- Washable surface on the foot end of a patient table.
- Datum: x = 0 at the end of the carbon tabletop, running to the foot; z = 0 on the supports. The tabletop's surface is at z = 4, and a 4 mm joint between the two is sealed later.
- Two beams carry it at y ±208 to ±266, up to x = 972, and a metal panel fills the space between them. A cross bar between y ±262, with its top at z −4, ends at x = 992.
- The beams can take M4 threads.
- Accessory rails run at y ±284 and x = 1,010, with their top at z −21.5. Clamps on the side rails reach in to y ±280.
- A 135 kg person may sit on it; the panel takes the load.
- Blood, saline, disinfectant. 200 a year.

The panel below carries the sitter, so this part only has to shed liquid and wipe clean. A single thermoformed ABS skin does that; its only breaks are the sealed joint at the tabletop and the six screws.

The sheet is 4 mm, which brings its surface level with the tabletop. It starts at x = 4, leaving the joint for the sealant, and ends at x = 1,007.

On the three other sides a 20 mm rim turns down past the beams and the cross bar, so spills drip off outside them. The rim is 554 mm wide, 3 mm clear of the clamps on each side, and stops 5.5 mm above the accessory rails. Walls lean 3° for the tool, and the top edge is rounded by 8 mm. The two corners at the foot have a radius of 30 mm, which clears the ends of the cross bar by 4 mm; 40 mm would leave only 0.2 mm, which is less than a formed sheet holds.

Six countersunk M4 screws at y ±237 go into the beams and lie flush under a hand. Left open, their sockets and the gaps round their heads would hold blood where a cloth can't reach. So once the screws are tight, both are filled flush with the sealant of the tabletop's joint, which has to be picked out again before a screw can be undone.

The model, in build123d:

```python
"""Foot deck. The brief's x = 0 lies at x = -92 here, and its z = 0 at z = 921."""

import math
from dataclasses import dataclass, replace
from build123d import *

X = Vector(1, 0, 0)
Z = Vector(0, 0, 1)
NEAR, FAR = SIDES = (-1, 1)
CUT = Mode.SUBTRACT
PITCH = {3: 0.5, 4: 0.7, 5: 0.8, 6: 1, 8: 1.25, 10: 1.5, 12: 1.75, 16: 2, 20: 2.5}
CLEARANCE = {3: 3.4, 4: 4.5, 5: 5.5, 6: 6.6, 8: 9, 10: 11, 12: 13.5, 16: 17.5}
CAP_HEAD = {3: 5.5, 4: 7, 5: 8.5, 6: 10, 8: 13, 10: 16, 12: 18, 16: 24}
FLUSH_HEAD = {**{d: 2.24 * d for d in CAP_HEAD}, 16: 33.6}
COVER_WALL = 4
COVER_DRAFT = 3
TOP_Z = 925
TOP_X = (-2225, -92)
FOOT_DECK_END = 915
SEAL = 4


@dataclass(frozen=True)
class Bore:
    """A drilled hole; tap is its thread, sink its countersink, and through says that it ends in the open."""

    at: Vector
    along: Vector
    d: float
    depth: float
    tap: bool = False
    sink: float = 0
    through: bool = True
    ream: bool = False
    fine: float = 0  # the pitch of a fine thread

    def solid(self):
        lead = 0 if self.sink else 0.6
        hole = Solid.make_cylinder(self.d / 2, self.depth + lead + 0.6 * self.through, Plane(self.at - self.along * lead, z_dir=self.along))
        return hole.fuse(Solid.make_cone(self.sink / 2, 1, self.sink / 2 - 1, Plane(self.at, z_dir=self.along))) if self.sink else hole


@dataclass(frozen=True)
class Pocket:
    """All that lies above a floor, up to a height, is milled away."""

    name: str
    floor: Face
    up: Vector
    high: float

    def solid(self):
        return Solid.extrude(self.floor, self.up * self.high)


@dataclass(frozen=True)
class Screws:
    """Screws or studs of one kind: they bear at the points, run along way, and pass grip before their thread takes hold."""

    piece: str
    d: int
    length: float
    grip: float
    way: Vector
    points: tuple
    reach: float = 0  # how deep the head lies behind an access hole
    fine: float = 0  # the pitch of a fine thread

    def on(self, place):
        return replace(self, way=spot(place, self.way) - place.position, points=tuple(spot(place, p) for p in self.points))

    def holes(self, start=0, end=None):
        sink = round(FLUSH_HEAD[self.d], 1) if self.piece.startswith("Flush") and not start else 0
        return [Bore(p + self.way * start, self.way, CLEARANCE[self.d], (end or self.grip) - start, sink=sink) for p in self.points]

    def taps(self, through=0):
        depth = through or self.length - self.grip + 2 * (self.fine or PITCH[self.d])
        return [Bore(p + self.way * self.grip, self.way, self.d, depth, tap=True, through=bool(through), fine=self.fine) for p in self.points]

    def seats(self, high, d=0):
        return [Pocket("counterbore", Plane(p, z_dir=-self.way) * disc(d or CAP_HEAD[self.d] + 2), -self.way, high) for p in self.points]

    def access(self, wall, d=0):
        return [Bore(p, self.way, d or CAP_HEAD[self.d] + 2, wall) for p in self.lifted(self.reach)]

    def lifted(self, high):
        return [p - self.way * high for p in self.points]


def studs(piece, d, length, way, points, grip=0, reach=0, fine=0):
    return Screws(piece, d, length, grip, way, tuple(map(Vector, points)), reach, fine)


def flush(d, length, grip, way, points):
    return studs(f"Flush screw M{d}x{length}", d, length, way, points, grip)


def spot(place, point):
    return (place * Pos(Vector(point))).position


def spaced(a, b, count):
    return [round(a + (b - a) * k / (count - 1), 1) for k in range(count)]


def level(z, down=False):
    return Plane((0, 0, z), x_dir=X, z_dir=-Z if down else Z)


def path(corners, closed=False):
    """Lines through (point, radius) corners, with each corner rounded."""
    ends, count = [], len(corners)
    for k, (p, r) in enumerate(corners):
        if not r:
            ends.append((p, None, p))
            continue
        a, b = (corners[k - 1][0] - p).normalized(), (corners[(k + 1) % count][0] - p).normalized()
        half = math.acos(a.dot(b)) / 2
        ends.append((p + a * (r / math.tan(half)), p + (a + b).normalized() * (r / math.sin(half) - r), p + b * (r / math.tan(half))))
    edges = []
    for k, (a, middle, b) in enumerate(ends):
        if middle is not None:
            edges.append(Edge.make_three_point_arc(a, middle, b))
        if (closed or k < count - 1) and (ends[(k + 1) % count][0] - b).length > 1e-6:
            edges.append(Edge.make_line(b, ends[(k + 1) % count][0]))
    return Wire(edges)


def outline(corners):
    """A face from corners (x, y) or (x, y, radius)."""
    if sum(a[0] * b[1] - b[0] * a[1] for a, b in zip(corners, [*corners[1:], corners[0]])) < 0:
        corners = corners[::-1]
    corners = [(Vector(*c[:2]), c[2] if len(c) > 2 else 0) for c in corners]
    face = Face(path(corners, closed=True))
    face.corners = corners
    return face


def rectangle(x0, x1, y0, y1, r=0):
    return outline([(x0, y0, r), (x1, y0, r), (x1, y1, r), (x0, y1, r)])


def disc(d, x=0, y=0):
    return Face(Wire.make_circle(d / 2, Plane((x, y, 0))))


def grown(face, by):
    """An outline or a disc with its edge moved outward."""
    if not hasattr(face, "corners"):
        return Face(face.outer_wire().offset_2d(by))
    moved, count = [], len(face.corners)
    for k, (p, r) in enumerate(face.corners):
        a, b = (p - face.corners[k - 1][0]).normalized(), (face.corners[(k + 1) % count][0] - p).normalized()
        q = p + (a + b).cross(Z) * (by / (1 + a.dot(b)))
        moved.append((q.X, q.Y, r and r + by * math.copysign(1, a.cross(b).Z)))
    return outline(moved)


def block(x0, x1, y0, y1, z0, z1, r=0, mode=Mode.ADD):
    extrude(level(min(z0, z1)) * rectangle(x0, x1, y0, y1, r), abs(z1 - z0), dir=Z, mode=mode)


def tapered(face, high, draft, edge=0):
    """A face on XY, drawn up with draft, and its top edge rounded."""
    solid = Solid.extrude_taper(face if face.normal_at().Z > 0 else -face, Z * high, draft)
    return solid.fillet(edge, solid.edges().group_by(Axis.Z)[-1]) if edge else solid


def tub(face, deep, edge, plane, draft=COVER_DRAFT, wall=COVER_WALL, mirrored=False):
    """A thermoformed cover that rises from its rim on the plane. Gives the room inside, which is the shape of its tool."""
    skirt, lean = 12, math.radians(draft)
    room = Pos(0, 0, -skirt) * tapered(grown(face, skirt * math.tan(lean) - wall / math.cos(lean)), deep - wall + skirt, draft, max(edge - wall + 0.6, 2.4))
    skin, room = (s.transform_shape(plane.reverse_transform) for s in (tapered(face, deep, draft, edge), room))
    if mirrored:
        skin, room = skin.mirror(Plane.XZ), room.mirror(Plane.XZ)
    add(skin)
    add(room, mode=CUT)
    return room


def flat(items):
    return [x for item in items for x in (flat(item) if isinstance(item, (list, tuple)) else [item])]


def machined(part, *cuts, room=None):
    """Takes holes and pockets out of a part. The piece keeps its blank, its cuts and the room of its core or tool."""
    blank, cuts = part.part, flat(cuts)
    for kind in (Pocket, Bore):
        if tools := [c.solid() for c in cuts if isinstance(c, kind)]:
            add(tools, mode=CUT)
    piece = Part(part.part.solids())
    piece.blank, piece.cuts, piece.room = blank, cuts, room
    return piece


FOOT_DECK_SCREWS = flush(4, 12, COVER_WALL, -Z, [(x, s * 237, TOP_Z) for x in spaced(-40, 840, 3) for s in SIDES])  # once tight, they are filled flush with sealant


def make_foot_deck():
    with BuildPart() as part:
        room = tub(rectangle(TOP_X[1] - 100, FOOT_DECK_END, -277, 277, 30), 20, 8, level(TOP_Z - 20))  # its corners clear the cross bar by 4
        block(-400, TOP_X[1] + SEAL, -300, 300, 880, 950, mode=CUT)
        return machined(part, FOOT_DECK_SCREWS.holes(), room=room)


result = make_foot_deck()
```
